On the knuckle shaft of a prosthetic hand, a steel gear sector and the middle finger's aluminium core sit side by side and swing together. Something must keep them apart at the shaft.

- Gap: 5 mm between the two flat faces. A clamped spacer on a tie rod, 14 mm away, sets it.
- Shaft: 4.94 mm, ground steel. The part is slid on by hand and isn't clamped.
- Load: a sideways push of 20 N on the fingertip presses about 100 N on its ends.
- Room: 12 mm across.
- The hand's mass counts, and the part may rub lightly on steel.

This is a plain tube, turned from 6061 bar and faced to 5 mm, the same length as the spacer on the tie rod. In aluminium it weighs well under a gram, and the load doesn't ask for steel.

The outside is 9 mm. With 0.3 mm chamfers, the smaller end face still has about 30 mm², so 100 N presses with some 3 MPa. The bore is 5.1 mm: it slides over the shaft with 0.16 mm to spare, and needs no reaming, because nothing is centred by it.

Since it sits loose on steel, it is anodised all over, bore included, for a hard skin where it rubs. It can go on either way round.

The part in CadQuery (millimetres):

```python
"""Hub sleeve."""

import cadquery as cq

EDGE = 0.3                       # lead-in chamfer
SECTOR_Z = 16
CORE_T = 4
INDEX_Z = 9
KNUCKLE_SLEEVE_D = 9
SPACER_BORE = 5.1
SHORT_SLEEVE = SECTOR_Z - INDEX_Z - CORE_T / 2

d = KNUCKLE_SLEEVE_D
bore = SPACER_BORE
length = SHORT_SLEEVE
chamfer = EDGE

result = (
    cq.Workplane("XY")
    .circle(d / 2)
    .circle(bore / 2)
    .extrude(length)
    .faces(">Z").edges().chamfer(chamfer)
    .faces("<Z").edges(cq.selectors.RadiusNthSelector(-1)).chamfer(chamfer)
)
```
